This carrier holds 25 silicon wafers, 200 × 0.725 mm, on edge in hydrofluoric and other acid, ammonia and peroxide baths at 20–180 °C. It then stands on one end for robot unloading. 5,000 are needed a year.

Datum: the robot's platform and the wafers' centre line.

- Pocket middles: 14.53 mm from the platform, then every 4.76 mm.
- Facing pocket bottoms: 201–203.5 mm apart, 1.5–1.9 mm wide at the centre line.
- Platform guides: 120 × 12 × 5 mm high, one each side of the centre line, 4.5 mm apart.
- Blade: 2.5 mm thick, between wafers and under the lowest.
- Lifting fingers: 100 × 8 mm, inner edges 110 mm either side of centre, centred on wafer 13.
- Tank bar: 8 wide × 4 mm high, crossing under wafer 13.
- Load: 13 N of wafers, lifted at 2 g hot; 100 N squeeze at the fingers, cold.
- Upright, wafers clear the floor by 5 mm, never touch each other, and everything drains.

Hydrofluoric acid and 180 °C call for a fluoropolymer, and 5,000 a year pays for a mould, so the body is one PFA injection moulding.

A grooved core forms the pockets and leaves through the top. The ribs therefore have 0.4° of draft, and their 3° flanks touch only the wafer's rim. Bottoms are 202.5 mm apart and 1.7 mm wide at the centre line.

Two rounded rails hold the wafers 7 mm off the floor. Two 35° ramps in each pocket slide every foot to the same side, which limits how far neighbours can lean together. Slots between the ribs let liquid through, and notches between the feet drain and fit over the tank bar.

Side flanges, 4 mm thick, reach 122 mm from centre, past the fingers' outer edges at 118. On end, four 0.4 mm pads set the height. Their plane is parallel to the drafted flanks, so the wafers lie level. A 3.5 mm bar sits between the guides.

The model, in build123d:

```python
"""Cassette, upright on its feet: X runs across the wafers, Y along the stack, and the origin is on the floor under the middle of pocket 13.

The H end, at +Y, is the one that stands on the robot's platform. The wafers' centre line, at X = 0, Z = 107, then meets the platform at Y = 71.65. The platform's plane leans 0.43° outward toward the top, parallel to the drafted +Y flanks.
"""

from math import radians, sin, sqrt, tan
from build123d import *

WIDTH, LENGTH, HEIGHT = 244, 144.5, 216.5
WALL = 3.5  # posts and pickup flanges
BORDER, LIP = 4, 3
DRAFT, SLIDE_DRAFT = 0.5, 1.5
THINNING = 0.3  # draft on short faces
EDGE_R, BLEND_R = 1, 1.5
WAFER, POCKETS, PITCH, FIRST_POCKET = 200, 25, 4.76, 14.53  # the first pocket's middle from the H end's pads
SPAN, POCKET_W = 202.5, 1.7  # at the wafers' axis: between facing bottoms; a bottom's width (1.5 to 1.9 from the seat to the middle band's top)
AXIS_Z = 107  # the wafers' axis
RIB_DEPTH, RIB_FLARE = 9.5, 3  # at the waist; the flanks flare, and so touch only a wafer's rim
RIB_DRAFT = 0.4  # the least at which the polished core draws; toward the mouth it opens the pockets to 3.1
LEG_SKEW = 0.8  # on their slope the ribs follow the plane of a wafer that lies on the +Y flanks, which leaves room to lift it
LEAD_IN, CREST_R, NOSE_R = 6, 0.3, 2  # the ribs' gabled tops
BACK_INSET, BACK_R = 3, 1.2  # the ribs' bare backs under the middle band
RIB_KNEE_Z, RIB_BEND_R = 22.5, 32  # a knee is where a 45 degree slope meets the rail's outer face
LAND_Y, LAND_DEPTH = 61.5, 16
BAND, BAND_Z, BAND_R = 3, 74.5, 2
SILL, SILL_Z = 2.2, 93  # below this height the pocket bottoms slope inward by so much, and keep their width
SLOT_Z, SLOT_H, SLOT_FLARE, SLOT_SINK = 145.5, 47, 8, 0.6
SLOT_INSET = 0.3  # the slots run out into the flanks here, without a ledge
RIDGE_X, POST_TOP_Z = 104.5, 212.5
CLIP_X, CLIP_Y = 106, 63.5
GUSSET_X, GUSSET_Y, GUSSET_Z, GUSSET_T = 118, 57.5, 192, 2.5
TAB_X, TAB_Z, TAB_R = 103, 150, 5
RAIL_X, SEAT_R = 64, 1.8
RAMP, RAMP_R, RAMP_L = 35, 1.5, 3.5  # in each pocket the seat slopes up toward the -Y flank
FEET, FOOT_PITCH, FOOT_L, FOOT_H, FOOT_R = 4, 33, 23, 4.5, 2
END_Y = 59.5  # where the end walls start, inside the lands
POST_INSET, POST_KNEE_Z, POST_BEND_R = 11, 42, 10  # the posts' inner faces
SADDLE_X, SADDLE_TOP_Z, SADDLE_R = 56, 194.5, 10
NEAR_Y, NEAR_SADDLE_Z = 62, 109  # inner face at the top; floor of the V
FAR_Y, FAR_SADDLE_Z = 63, 126  # the H end; it leaves 4 for a robot's blade under the first wafer
NEAR_PANEL, FAR_PANEL = 2.8, 3.5  # thickness
PANEL_X, PANEL_R, PANEL_BEND_Z, PANEL_BEND_R = 58.5, 1, 150, 200
PANEL_TIP_Z, PANEL_TIP_INSET = 193, 9.5  # the sunk panels run further up, to core out the posts
LIP_Z, ARCH_R, ARCH_Z = 13, 39, 1
OPENING_Z, OPENING_R = 94.5, 8
OPENING_RIM, RIM_SINK, RIM_RAMP = 2.5, 5.9, 30  # the rim is sunk beside the index bar
BAR_L, BAR_W = 168, 3.5  # the index bar, level with the wafers' axis; it drains at its ends, and guides 12 x 5 fit on both sides
PAD_W, PAD_L, PAD_H, PAD_Z = 1.2, 12, 0.4, (82, 200)  # the four contact pads on which it stands
LEAN, TAPER, FLARE, RIB_TAPER, SKEW = (tan(radians(angle)) for angle in (DRAFT, SLIDE_DRAFT, RIB_FLARE, RIB_DRAFT, LEG_SKEW))
RAIL_IN = RAIL_X - BORDER
SEAT_X = RAIL_X - BORDER / 2
SEAT_Z = AXIS_Z - sqrt((WAFER / 2 + SEAT_R) ** 2 - SEAT_X**2)  # centre of the rail's round top
STACK = POCKETS * PITCH
WAIST_Z = BAND_Z + 0.5  # where the ribs are thickest


def side_x(z, inset=0):
    """X of the pocket bottoms, or of a line so far inside them, at height z."""
    return SPAN / 2 - inset + (z - AXIS_Z) * LEAN


POST_TOP = (side_x(POST_TOP_Z, POST_INSET), POST_TOP_Z)
ROOF_SLOPE = (HEIGHT - POST_TOP_Z) / (RIDGE_X - POST_TOP[0])
MOUTH = (POST_TOP, (RIDGE_X, HEIGHT), (RIDGE_X, HEIGHT + BORDER))
UNDERSIDE = Plane((side_x(BAND_Z), 0, BAND_Z), z_dir=(-TAPER, 0, 1))  # of the middle band
H_FACE = Plane((0, (STACK - PITCH) / 2 + FIRST_POCKET - PAD_H, AXIS_Z), x_dir=(-1, 0, 0), z_dir=(0, 1, -RIB_TAPER - LEAN * FLARE))


def roof(x, below=0):
    """A point on, or below, the slope from the flange's ridge to the inside."""
    return x, HEIGHT - below - (RIDGE_X - x) * ROOF_SLOPE


def bend(inset, knee_z):
    """The corner between an upright line and its 45 degree slope."""
    run = (side_x(knee_z, inset) - RAIL_X) / (1 - LEAN)
    return RAIL_X + run, knee_z + run


def half_rib(inset, z=WAIST_Z):
    """Half a rib's thickness, so far from the pocket bottoms."""
    return (PITCH - POCKET_W) / 2 + (AXIS_Z - z) * RIB_TAPER - inset * FLARE


def side_plane(z):
    """Square to the leaning side wall: x along the stack, y inward from the pocket bottoms."""
    return Plane((side_x(z), 0, z), x_dir=(0, 1, 0), z_dir=(LEAN, 0, 1))


def wall_plane(way, inner_y):
    """An end wall's leaning inner face; its normal points out of the cassette."""
    return Plane((0, way * (inner_y - HEIGHT * LEAN), 0), x_dir=(-way, 0, 0), z_dir=(0, way, -LEAN))


def lying_in(plane, edges):
    return [e for e in edges if all(abs(plane.to_local_coords(e @ t).Z) < 0.001 for t in (0, 0.5, 1))]


def outline(*corners, mirrored=False):
    """A face from corners (x, y) or (x, y, radius), anticlockwise; mirrored adds the left half."""
    if mirrored:
        corners += tuple((-x, *rest) for x, *rest in corners[::-1])
    with BuildSketch() as face:
        Polygon(*[corner[:2] for corner in corners], align=None)
        for x, y, *radius in corners:
            if any(radius):
                fillet(face.vertices().sort_by_distance((x, y, 0))[0], radius[0])
    return face.sketch


def inner_outline(*top, knee_r=0):
    """The opening between the rails and between the corner posts, closed by the corners in top."""
    run = (POST_KNEE_Z - BORDER) * LEAN / (1 - LEAN)
    knee = (RAIL_IN + run, POST_KNEE_Z - BORDER + run, knee_r)
    return outline((RAIL_IN, 0), knee, (*bend(POST_INSET, POST_KNEE_Z), POST_BEND_R), *top, mirrored=True)


def saddle_outline(floor_z):
    """The flat-bottomed V in an end wall."""
    return outline((SADDLE_X, floor_z, SADDLE_R), (side_x(SADDLE_TOP_Z, POST_INSET), SADDLE_TOP_Z), *MOUTH, mirrored=True)


def room():
    """The inside, between the end walls, and the V over each of them."""
    with BuildPart() as inside:
        with BuildSketch(Plane.XZ):
            add(inner_outline(*MOUTH))
        extrude(amount=LENGTH, both=True)
        for way, inner_y in ((-1, NEAR_Y), (1, FAR_Y)):
            split(bisect_by=wall_plane(way, inner_y), keep=Keep.BOTTOM)
        for way, floor_z in ((-1, NEAR_SADDLE_Z), (1, FAR_SADDLE_Z)):
            with BuildSketch(Plane.XZ):
                add(saddle_outline(floor_z))
            extrude(amount=-way * LENGTH / 2)
    return inside.part


def plate(front, plan):
    """What a front view and a plan have in common."""
    with BuildPart() as body:
        with BuildSketch(Plane.XZ):
            add(front)
        extrude(amount=LENGTH, both=True)
        with BuildSketch():
            add(plan)
        extrude(amount=HEIGHT, mode=Mode.INTERSECT)
    return body.part


def punch(face, depth, taper=SLIDE_DRAFT):
    """A body that narrows along +Z."""
    with BuildPart() as body:
        with BuildSketch():
            add(face)
        extrude(amount=depth, taper=taper)
    return body.part


def leg(section, y=0):
    """The part of a rib or land that runs from the middle band round the bend into the rail."""
    corners = (side_x(WAIST_Z), WAIST_Z), bend(0, RIB_KNEE_Z), (SEAT_X, RIB_KNEE_Z - BORDER / 2)
    with BuildPart() as body:
        with BuildLine() as path:
            FilletPolyline([(x, y + min(x - corners[1][0], 0) * SKEW, z) for x, z in corners], radius=RIB_BEND_R)
        with BuildSketch(side_plane(WAIST_Z)):
            add(section)
        sweep(path=path.wire())
    return body.part


def tooth(back, back_r=0):
    """A rib's section at its waist: a slim wedge with a round tip."""
    apex, sine = half_rib(0) / FLARE, sin(radians(RIB_FLARE))
    return outline((-half_rib(back), back, back_r), (half_rib(back), back, back_r), (0, apex, (apex - RIB_DEPTH) * sine / (1 - sine)))


def rib():
    """A divider between two pockets. Below the bands the ribs stand free, with the lower wash slots between them."""
    rise = HEIGHT - WAIST_Z
    nose_x, nose_z = roof(side_x(HEIGHT, RIB_DEPTH - rise * RIB_TAPER + THINNING))
    with BuildPart() as divider:
        with BuildSketch(side_plane(WAIST_Z)) as waist:
            add(tooth(-BAND / 2))
        extrude(amount=-1)
        split(bisect_by=UNDERSIDE)
        add(side_plane(WAIST_Z) * punch(waist.sketch_local, rise, RIB_DRAFT))
        # A gabled top with a round nose leads the wafer in
        with BuildSketch(Plane((nose_x, 0, nose_z - THINNING), x_dir=(0, 1, 0), z_dir=(1, 0, ROOF_SLOPE))):
            add(outline((PITCH / 2, -HEIGHT), (PITCH / 2, -LEAD_IN), (CREST_R, 0, CREST_R), mirrored=True))
        extrude(amount=HEIGHT, both=True, mode=Mode.INTERSECT)
        with BuildSketch(Plane.XZ):
            add(outline((RAIL_X, 0), (RIDGE_X, 0), roof(RIDGE_X), (nose_x, nose_z, NOSE_R)))
        extrude(amount=PITCH, both=True, mode=Mode.INTERSECT)
        add(leg(tooth(BACK_INSET, BACK_R)))
        add(room(), mode=Mode.SUBTRACT)
    return divider.part


def side_wall():
    """The right side without its ribs: wall, lands, top flange, gussets, foot rail and pickup flange."""
    end, under_z, rail_z = LENGTH / 2, HEIGHT - BORDER, SEAT_Z + SEAT_R
    post_x, wall_x = side_x(HEIGHT, POST_INSET - WALL / 2), side_x(GUSSET_Z, -BAND / 2)
    outer = lambda inset: (LAND_Y + inset * TAPER, inset)
    flank = lambda inset: (STACK / 2 - half_rib(inset), inset)
    with BuildPart() as side:
        # The land that closes the outer pocket, and the wall outside the ribs
        waist = side_plane(WAIST_Z)
        with BuildSketch(waist.offset(-1)):
            add(outline(flank(-BAND), (*outer(-BAND), BAND_R), outer(LAND_DEPTH), flank(LAND_DEPTH)))
        extrude(amount=HEIGHT)
        split(bisect_by=Plane(waist.from_local_coords(flank(0)), z_dir=waist.x_dir - FLARE * waist.y_dir - RIB_TAPER * waist.z_dir))
        with BuildSketch(Plane(waist.origin, x_dir=-waist.y_dir, z_dir=-waist.x_dir)):
            add(outline((-SILL, -1), (BAND, -1), (BAND, HEIGHT), (0, HEIGHT), (0, SILL_Z - WAIST_Z)))
        extrude(amount=THINNING - STACK / 2)
        split(bisect_by=Plane.XY.offset(HEIGHT), keep=Keep.BOTTOM)
        split(bisect_by=UNDERSIDE)
        # Top flange with a clipped corner; it also caps the post
        add(plate(outline(roof(post_x, BORDER), roof(RIDGE_X, BORDER), (WIDTH / 2, under_z + THINNING), (WIDTH / 2, HEIGHT), roof(RIDGE_X), roof(post_x)),
                  outline((RIDGE_X, 0), (WIDTH / 2, 0), (WIDTH / 2, CLIP_Y), (CLIP_X, end), (post_x, end), (post_x, END_Y), (RIDGE_X, END_Y))))
        # Gusset under the flange
        root = GUSSET_T / 2
        add(plate(outline((wall_x, GUSSET_Z), (GUSSET_X, under_z + 1), (wall_x, under_z + 1)),
                  Pos(0, GUSSET_Y) * outline((wall_x, -root), (GUSSET_X, THINNING - root), (GUSSET_X, root - THINNING), (wall_x, root))))
        # Foot rail: its round top is the wafers' seat
        with BuildSketch(Plane.XZ):
            add(outline((RAIL_IN + FOOT_H * LEAN, FOOT_H), (RAIL_X, FOOT_H), (RAIL_X, rail_z, SEAT_R), (RAIL_IN + rail_z * LEAN, rail_z, SEAT_R)))
        extrude(amount=-LAND_Y)
        split(bisect_by=Plane.XZ, keep=Keep.BOTTOM)
        mirror(about=Plane.XZ)
        fillet(side.edges().filter_by(Axis.Y).sort_by_distance((side_x(under_z, -BAND), 0, under_z))[0], BLEND_R)  # the flange's root
        # The lands' legs
        land = outline((*flank(BACK_INSET), BACK_R), (*outer(BACK_INSET), BACK_R), outer(LAND_DEPTH), flank(LAND_DEPTH))
        add([leg(land, STACK / 2), leg(land.mirror(Plane.YZ), -STACK / 2)])
        # Ramps on the seat: each wafer's foot slides to its +Y flank, so that neighbours can't lean against each other
        with Locations((SEAT_X, 0, SEAT_Z)), GridLocations(0, PITCH, 1, POCKETS):
            Cylinder(RAMP_R, RAMP_L, rotation=(90 - RAMP, 0, 0), align=(Align.CENTER, Align.CENTER, Align.MIN))
        # Feet, with notches between them that drain and locate; the gates lie in the notches, off the soles
        with BuildSketch(Plane.YZ.offset(RAIL_X)), GridLocations(FOOT_PITCH, 0, FEET, 1):
            add(outline((FOOT_L / 2 - THINNING, 0, FOOT_R), (FOOT_L / 2, FOOT_H), mirrored=True))
        extrude(amount=-BORDER)
        split(bisect_by=Plane((RAIL_IN, 0, 0), z_dir=(1, 0, -LEAN)))
        # Pickup flange, at the near end only
        add(plate(outline((post_x, TAB_Z), (TAB_X, TAB_Z + THINNING, TAB_R), (TAB_X, under_z), (post_x, under_z)),
                  Pos(0, -end) * outline((post_x, 0), (TAB_X, 0), (TAB_X, WALL - THINNING), (post_x, WALL))))
    return side.part


def end_wall(way, inner_y, saddle_z, thickness, opening, rim, index_bar=False):
    """Two corner posts and the wall between them, before hollowing: a sunk panel with raised borders."""
    face = Plane((0, way * LENGTH / 2, 0), x_dir=(way, 0, 0), z_dir=(0, -way, 0))
    depth, inset, knee_z = LENGTH / 2 - END_Y, POST_INSET - WALL, POST_KNEE_Z - WALL * sqrt(2)
    with BuildSketch() as panel:
        add(inner_outline((side_x(PANEL_BEND_Z, POST_INSET), PANEL_BEND_Z, PANEL_BEND_R),
                          (side_x(PANEL_TIP_Z, PANEL_TIP_INSET), PANEL_TIP_Z),
                          (PANEL_X, saddle_z - BORDER, SADDLE_R + BORDER), knee_r=BORDER))
        add(offset(opening, rim, kind=Kind.INTERSECTION, mode=Mode.PRIVATE), mode=Mode.SUBTRACT)
        offset(amount=-PANEL_R)
        offset(amount=PANEL_R)  # in and out again rounds its corners
    with BuildPart() as end:
        with BuildSketch(face):
            add(outline((RAIL_X, FOOT_H), (RAIL_X, knee_z), (*bend(inset, knee_z), POST_BEND_R + WALL), (side_x(HEIGHT, inset), HEIGHT), mirrored=True))
        extrude(amount=depth)
        add(face * punch(opening, depth + 1), mode=Mode.SUBTRACT)
        add(split(face * punch(panel.sketch, depth), wall_plane(way, inner_y).offset(thickness), mode=Mode.PRIVATE), mode=Mode.SUBTRACT)
        if index_bar:  # the opening's rim ramps down under the bar, to clear an indexer's guides
            relief = outline((RAIL_IN + OPENING_R, OPENING_Z - RIM_SINK), (RAIL_IN + OPENING_R, OPENING_Z + OPENING_R), mirrored=True)
            add(face * punch(relief, RIM_SINK, RIM_RAMP), mode=Mode.SUBTRACT)
            with BuildSketch(face.offset(depth)), Locations((0, AXIS_Z)):
                SlotOverall(BAR_L, BAR_W + 2 * depth * TAPER)
            extrude(amount=-depth, taper=SLIDE_DRAFT)
    return end.part


def frame():
    """Side and end walls, hollowed, with their edges rounded."""
    with BuildSketch() as arch:
        Rectangle(2 * RAIL_IN, 2 * LIP_Z)
        with Locations((0, ARCH_Z)):
            Circle(ARCH_R)
        fillet([v for v in arch.vertices() if v.Y > ARCH_Z and abs(v.X) < ARCH_R], 2 * EDGE_R)
    with BuildSketch() as opening:
        RectangleRounded(2 * RAIL_IN, 2 * OPENING_Z, OPENING_R)
    with BuildPart() as body:
        add(side_wall())
        mirror(about=Plane.YZ)
        add(end_wall(-1, NEAR_Y, NEAR_SADDLE_Z, NEAR_PANEL, arch.sketch, LIP))
        add(end_wall(1, FAR_Y, FAR_SADDLE_Z, FAR_PANEL, opening.sketch, OPENING_RIM, index_bar=True))
        add(room(), mode=Mode.SUBTRACT)
        split(bisect_by=H_FACE, keep=Keep.BOTTOM)
        # The end faces and the flanges' rims
        near, sides = body.faces().group_by(Axis.Y)[0], body.faces().group_by(Axis.X)
        clips = [f for f in body.faces() if abs(f.center().X) > CLIP_X and abs(f.center().Y) > CLIP_Y]
        fillet([e for f in (*near, *sides[0], *sides[-1], *clips) for e in f.edges()] + lying_in(H_FACE, body.edges()), EDGE_R)
        # The back of each V, the corners between walls and posts, and the panels' floors
        for plane, thickness in ((wall_plane(-1, NEAR_Y), NEAR_PANEL), (wall_plane(1, FAR_Y), FAR_PANEL)):
            fillet([e for e in lying_in(plane, body.edges()) if e.center().Z > OPENING_Z + BORDER and abs(e.center().X) < side_x(0, LAND_DEPTH)], BLEND_R)
            fillet([e for e in lying_in(plane, body.edges()) if abs(e.center().X) > RAIL_X and e.is_interior], EDGE_R)
            fillet(lying_in(plane.offset(thickness), body.edges()), EDGE_R / 2)
        # The lands' noses and the top of the pocket bottoms, which a wafer meets on its way in
        for way in (-1, 1):
            post = Plane((way * side_x(0, POST_INSET), 0, 0), z_dir=(way, 0, -LEAN))
            fillet([e for e in lying_in(post, body.edges()) if abs(e.center().Y) < END_Y], EDGE_R)
            fillet(body.edges().filter_by(Axis.Y).sort_by_distance((way * side_x(HEIGHT), 0, HEIGHT))[0], EDGE_R)
        # Contact pads on the H end's posts
        with BuildSketch(H_FACE), Locations([(way * side_x(z, POST_INSET - WALL / 2), z - AXIS_Z) for way in (-1, 1) for z in PAD_Z]):
            SlotOverall(PAD_L, PAD_W, rotation=90)
        extrude(amount=PAD_H)
    return body.part


def wash_slots():
    """The upper row of slots, which parts the right wall into two bands; the backs of ribs and lands lie a little below them."""
    depth = BAND + 1
    half = lambda z: PITCH / 2 - half_rib(SLOT_INSET, SLOT_Z + z) + (depth + SLOT_INSET) * tan(radians(SLOT_FLARE))
    with BuildSketch() as window:
        Rectangle(2 * (LAND_Y + BAND), SLOT_H + 1)
    with BuildSketch() as row, GridLocations(PITCH, 0, POCKETS, 1):
        add(outline(*((half(z), z) for z in (-SLOT_H / 2, SLOT_H / 2)), mirrored=True))
    slots = punch(window.sketch, 1 + SLOT_SINK, SLOT_FLARE) + punch(row.sketch, depth + 1, SLOT_FLARE)
    return Plane(side_plane(SLOT_Z).origin, x_dir=(0, -1, 0), z_dir=(-1, 0, LEAN)).offset(-depth) * slots


with BuildPart() as cassette:
    add(frame())
    divider = rib()
    with GridLocations(0, PITCH, 1, POCKETS - 1):
        add([divider, divider.mirror(Plane.YZ)])
    with PolarLocations(0, 2):
        add(wash_slots(), mode=Mode.SUBTRACT)

result = cassette.part
```
